This is the fixed housing of a robot joint reducer, 5,000 a year, and it holds 40 hardened pins, 8.996 mm across and 32.8 mm long, free to turn on a 204 mm circle, while steel discs sweep out to radius 101.1 mm inside them. Measured up from its motor end, two 225 × 22 mm bearings have their facing sides at 23 and 56 mm, with the pins between them, and a 232 × 12 mm shaft seal sits from 78 to 90 mm; a motor flange locates on 240 mm over the first 5 mm, and the robot, bored 240 H7, seats on a 280 mm flange with twelve M12 bolts on a 260 mm circle and four M10 jacking screws between them. It bears 3,920 N m of torque at starts, 7,840 N m in emergencies, 3,920 N m of tilt and 14.7 kN of thrust, and warms by some 40 K without upsetting micron clearances at the pins.

The pin circle must grow with the steel discs, so the case is ductile iron, whose expansion is close to steel's. It is sand-cast, turned and drilled, and both bearing seats and all the pin grooves are ground in one holding, which keeps them on one axis.

A solid land between the bearings carries the pins and gives both outer rings a shoulder. Its bore is 203 mm, just inside the pin centres. Each 9 mm groove therefore has a mouth of 8.92 mm, and a pin can't drop inward. The disc still clears the land by 0.4 mm. Behind the grooves, 13.5 mm of iron remains up to the 240 mm band.

The seats are 224.96 mm for a press fit, with 2 mm reliefs where the grinding wheel meets the land. The flange is 25 mm thick. Above a 15 mm locating band, the outside drops to 239 mm, so only the band has to fit the robot's bore. The wall round the seal is only 3.5 mm thick.

CAD program (CadQuery, mm):

```python
"""Case. Its motor end is at z = 6, so heights here are 6 mm more than those measured from that end."""

from math import cos, radians, sin
import cadquery as cq

FLANGE_D, FLANGE_BOTTOM, FLANGE_TOP = 280, 11, 36
BAND_D, BAND_TOP, BAND_BLEND = 240, 51, 0.8  # h7, locates the case in the robot
DRUM_D, CASE_TOP = 239, 96
CASE_BOTTOM = 6  # spigot for the motor flange
BOLT_CIRCLE, BOLTS, BOLT_HOLE, BOLT_MOUTH = 260, 12, 13, 1  # for M12
JACK_HOLES, JACK_THREAD = 4, 10
SEAL_OD = 232
SEAL_H = 12
SEAL_Z = CASE_TOP - SEAL_H
PINS = 40
PIN_CIRCLE = 204
PIN_D = 9
LOBES = PINS - 1
LOBE_PHASE = 90 / LOBES  # a quarter of the discs' lobe pitch, in degrees
LAND_D, LAND_BOTTOM, LAND_TOP = 203, 29, 62
MAIN_OD = 225
MAIN_BORE = MAIN_OD - 0.04  # N6
SEAT_RELIEF = 2
RELIEF_DEPTH = 0.3
MOUTH = 0.5
CARRIER_ANGLE = -2.7
PIN_PHASE = CARRIER_ANGLE + LOBES * LOBE_PHASE / PINS  # the first groove's angle from +x: -0.45 degrees
CASE_OUTLINE = [
    (MAIN_BORE, CASE_BOTTOM, 1), (BAND_D, CASE_BOTTOM, 0.5), (BAND_D, FLANGE_BOTTOM, 0), (FLANGE_D, FLANGE_BOTTOM, 1),
    (FLANGE_D, FLANGE_TOP, 1), (BAND_D, FLANGE_TOP, 0), (BAND_D, BAND_TOP, 0), (DRUM_D, BAND_TOP + 0.5, 0), (DRUM_D, CASE_TOP, 1),
    (SEAL_OD, CASE_TOP, 0.5), (SEAL_OD, SEAL_Z, 0), (MAIN_BORE, SEAL_Z, 0.8), (MAIN_BORE, LAND_TOP, 0), (LAND_D, LAND_TOP, 0),
    (LAND_D, LAND_BOTTOM, 0), (MAIN_BORE, LAND_BOTTOM, 0)]


def polar(r, angle):
    return r * cos(radians(angle)), r * sin(radians(angle))


BOLTS_AT = [polar(BOLT_CIRCLE / 2, (k + 0.5) * 360 / BOLTS) for k in range(BOLTS)]
JACKS_AT = [polar(BOLT_CIRCLE / 2, k * 360 / JACK_HOLES) for k in range(JACK_HOLES)]
PINS_AT = [polar(PIN_CIRCLE / 2, PIN_PHASE + k * 360 / PINS) for k in range(PINS)]


def chamfered(outline):
    """The outline's points as (radius, height), with its chamfers cut."""
    corners, points = [cq.Vector(d / 2, z) for d, z, _ in outline], []
    for k, (corner, (*_, size)) in enumerate(zip(corners, outline)):
        neighbours = corners[k - 1], corners[(k + 1) % len(corners)]
        points += [corner + (n - corner).normalized() * size for n in neighbours] if size else [corner]
    return [(p.x, p.y) for p in points]


def turned(outline):
    return cq.Workplane("XZ").polyline(chamfered(outline)).close().revolve(360, (0, 0, 0), (0, 1, 0))


def through_hole(d, bottom, top, mouth=MOUTH):
    """A hole with both mouths chamfered."""
    return turned([(0, bottom, 0), (d + 2 * mouth, bottom, 0), (d, bottom + mouth, 0), (d, top - mouth, 0), (d + 2 * mouth, top, 0), (0, top, 0)])


def placed(tool, places):
    return cq.Workplane("XY").pushPoints(places).eachpoint(lambda loc: tool.val().moved(loc))


def flat_ring(bore, d, t, z=0):
    return cq.Workplane("XY", origin=(0, 0, z)).circle(d / 2).circle(bore / 2).extrude(t)


def relief(d, z, width):
    """A groove in the seat of diameter d, from z upward."""
    return flat_ring(d - 2 * RELIEF_DEPTH, d + 2 * RELIEF_DEPTH, width, z)


case = turned(CASE_OUTLINE)
case = (
    case.edges("%CIRCLE")
    .filter(lambda e: abs(e.Center().z - FLANGE_TOP) < 1e-3 and abs(e.radius() - BAND_D / 2) < 1e-3)
    .fillet(BAND_BLEND)
)
for z in LAND_TOP, LAND_BOTTOM - SEAT_RELIEF:
    case = case.cut(relief(MAIN_OD, z, SEAT_RELIEF))
groove = through_hole(PIN_D, LAND_BOTTOM, LAND_TOP + 2 * MOUTH)  # chamfered below, where the pin goes in
case = case.cut(placed(groove, PINS_AT))
for d, mouth, places in ((BOLT_HOLE, BOLT_MOUTH, BOLTS_AT), (JACK_THREAD, MOUTH, JACKS_AT)):
    hole = through_hole(d, FLANGE_BOTTOM, FLANGE_TOP, mouth)
    case = case.cut(placed(hole, places))

result = case
```
